- Joins the two side plates of a toy excavator's stick and holds them parallel.
- The plates are 3 mm thick, 13 mm wide and 18.5 mm apart inside. Each has a mortise 6.75 mm long and 3.25 mm high on its centre line.
- Datum: the mortise's middle. At the rear place a cylinder's rod end, 7 mm thick and centred between the plates, swings in to 3.8 mm from the datum, measured along the stick.
- The same piece is used at a front place.
- A stop holds only one of the plates, so up to 250 N mm has to cross from the other. With the two spacers 97 mm apart, that is about 2.5 N on each, square to the stick's centre line.
- Two per toy, 10,000 a year.

The spacer needs broad shoulders to keep the plates square, yet the rod end needs the middle of that same space. So it is shaped like a dumbbell.

At each plate a shoulder 13 mm long, measured along the stick, stands 4.25 mm high and sets the 18.5 mm spacing. Between the shoulders the piece narrows to 6.5 mm over a length of 10 mm. The waist's edge is then 3.25 mm from the middle, so the rod end passes with about 0.5 mm to spare. A straight 13 mm strip would be struck.

The waist runs on as 6.5 mm tenons, 3 mm long, glued flush in the mortises.

Laser-cut 3 mm plywood fits the mortise height. The load of 2.5 N acts across the 3 mm thickness. It bends the waist to only about 1.3 MPa at its ends, and the tenons to about 2.4 MPa where they enter the plates.

CAD program (CadQuery, mm):

```python
"""Stick spacer, lying flat: X along the stick, Y from plate to plate. The origin is midway between the two mortises."""

import cadquery as cq

T = 3  # birch plywood
TENON = 6.5
WASHER_H = 0.5
LONG_BUSH = 8
SHORT_SPACER = 5
BAR_W = 13
SPACER_WAIST = 10  # room for the rod eye's head at the tail; the front spacer is cut alike
POST_IN = 2 * SHORT_SPACER + LONG_BUSH + WASHER_H

spacer = (
    cq.Workplane("XY")
    .box(BAR_W, POST_IN, T)
    .cut(cq.Workplane("XY").box(BAR_W, SPACER_WAIST, T))
    .union(cq.Workplane("XY").box(TENON, POST_IN + 2 * T, T))
)

result = spacer
```
